- The part holds one end of a horizontal steel bar in front of a machine bed, above the opening where chips are raked out.
- Bar: 16 mm square, with its back face 28 mm in front of the bed's machined face. Its two fixing points are 524 mm apart.
- At each point the bar has a 9 mm hole, in line with a tapped M8 hole in the bed.
- Load: allow for a person leaning on the middle of the bar with 800 N, so 400 N at each fixing point, square to the hole.
- Coolant splashes and chips reach it.
- Two per machine, 80 a year.

A plain sleeve round one M8 cap screw does this job: the screw clamps bar, post and bed into one stack, and the post needs no fixing of its own. Its length is the 28 mm that the bar must stand off. The 9 mm bore clears the M8 screw.

The outside diameter is the free choice. The load acts at the bar's middle, 36 mm from the bed, and tips each post with 400 N × 36 mm = 14.4 N m. With 24 mm outside and 0.5 mm chamfers, the foot reaches 11.5 mm from the screw, so 14.4 N m / 11.5 mm = 1.3 kN of clamping keeps it from tipping. An M8 screw gives several times that.

It is turned and drilled from S235 bar, parted off to length, and painted against the coolant. The stress is low, so a stronger steel would bring nothing.

CAD program (build123d, mm):

```python
"""Stop bar post."""

from build123d import *

CLEARANCE = {4: 4.5, 5: 5.5, 6: 6.6, 8: 9, 10: 11, 12: 13.5, 16: 17.5, 20: 22}


def outline(points):
    """A face through corners (u, v) or (u, v, radius)."""
    turning = sum(a[0] * b[1] - b[0] * a[1] for a, b in zip(points, [*points[1:], points[0]]))
    with BuildSketch() as sketch:
        Polygon(*[p[:2] for p in (points if turning > 0 else points[::-1])], align=None)
        for u, v, radius in (p for p in points if len(p) > 2 and p[2]):
            fillet(sketch.vertices().sort_by_distance((u, v, 0))[0], radius)
    return sketch.sketch


def turned(profile, place=Location(), mode=Mode.ADD):
    """Revolves corners (r, z) or (r, z, radius) about the z of a place."""
    face = Plane.XZ * outline(profile)
    with BuildPart() as feature:
        revolve(face, Axis.Z)
    add(place * feature.part, mode=mode)


def bushing(outside, bore, z0, z1, lead=0.5):
    """A ring with its four edges chamfered."""
    side = [(0, z0 + lead), (0, z1 - lead), (lead, z1)]
    turned([(bore / 2 + lead, z0), *[(bore / 2 + r, z) for r, z in side], *[(outside / 2 - r, z) for r, z in side[::-1]], (outside / 2 - lead, z0)])


outside = 24
bore = CLEARANCE[8]
length = 28

with BuildPart() as part:
    bushing(outside, bore, 0, length)

result = part.part
```
